A 50 mm pivot pin in a robot's fork has to be locked endwise, and the bearing stack on it clamped. Two such places per robot make 120 a year.

- The ear has a pocket 70 mm across and 8 mm deep, with a 60 mm bore in its floor.
- In that bore lies a sleeve, 50 mm inside and 60 outside, whose end is level with the pocket's floor. The clamping force must go into this sleeve.
- The pin's end lies 1 mm below the floor and has a central M12 thread.
- At its other end the pin has a 68 mm head, which lies in a like pocket in the other ear, and a shoulder that the bearings are clamped against.
- Nothing may stand out of the ear's face, because other links pass close by.
- The pivot swings under load and must not work loose.

A disc with a relieved underside does this. At 68 mm across it drops into the pocket with 1 mm around it, covers the whole end of the sleeve and overlaps the ear by 4 mm all round. The pin therefore can't travel through the fork.

It is 8 mm thick, so it ends flush with the ear. That is also enough for an M12 countersink, which goes 6.7 mm deep, so the screw's head is flush too. The pin stops 1 mm short, so the disc bridges that gap and the screw can draw it down. The screw is set with anaerobic thread locker, since the disc alone wouldn't keep it from working loose.

A flat underside would meet the sleeve and the ear's floor at the same level. If the sleeve ends even 0.05 mm low, the ear can take the force and the bearings stay unclamped. The disc's underside is therefore turned back by 0.8 mm outside a 59 mm circle, so that it presses on the sleeve alone. A relief of 0.3 mm would be too little to rely on: the bearings' two inner rings may each be 0.12 mm narrow, and pin, sleeve and fork add their own tolerances. The 0.8 mm gap that this opens over the ear doesn't free the pin, whose 60.02 mm body is pressed into the other ear's 60 mm bore. If that fit ever slipped, the disc would stop the pin after 0.8 mm.

I turn it from C45 bar, which resists the pressure under the screw's head better than mild steel. All three outer edges have a 0.6 mm chamfer.

The model, in CadQuery:

```python
"""Fork retainer."""

import cadquery as cq

SCREW = 12
CLEAR = 13.5
FORK_HEAD = 68
FORK_LAND, FORK_RELIEF = 59, 0.8   # the fork retainer presses on the sleeve inside this circle, and clears the ear outside it
RETAINER_T = 8
CHAMFER = 0.6                  # lead-in on every edge

result = (
    cq.Workplane("XY", origin=(0, 0, FORK_RELIEF))
    .circle(FORK_HEAD / 2)
    .extrude(RETAINER_T - FORK_RELIEF)
    .edges("%CIRCLE")
    .chamfer(CHAMFER)
    .faces("<Z")
    .workplane()
    .circle(FORK_LAND / 2)
    .extrude(FORK_RELIEF)
    .faces("<Z")
    .edges()
    .chamfer(CHAMFER)
    .faces(">Z")
    .workplane()
    .cskHole(CLEAR, 2 * 1.12 * SCREW, 90)
)
```
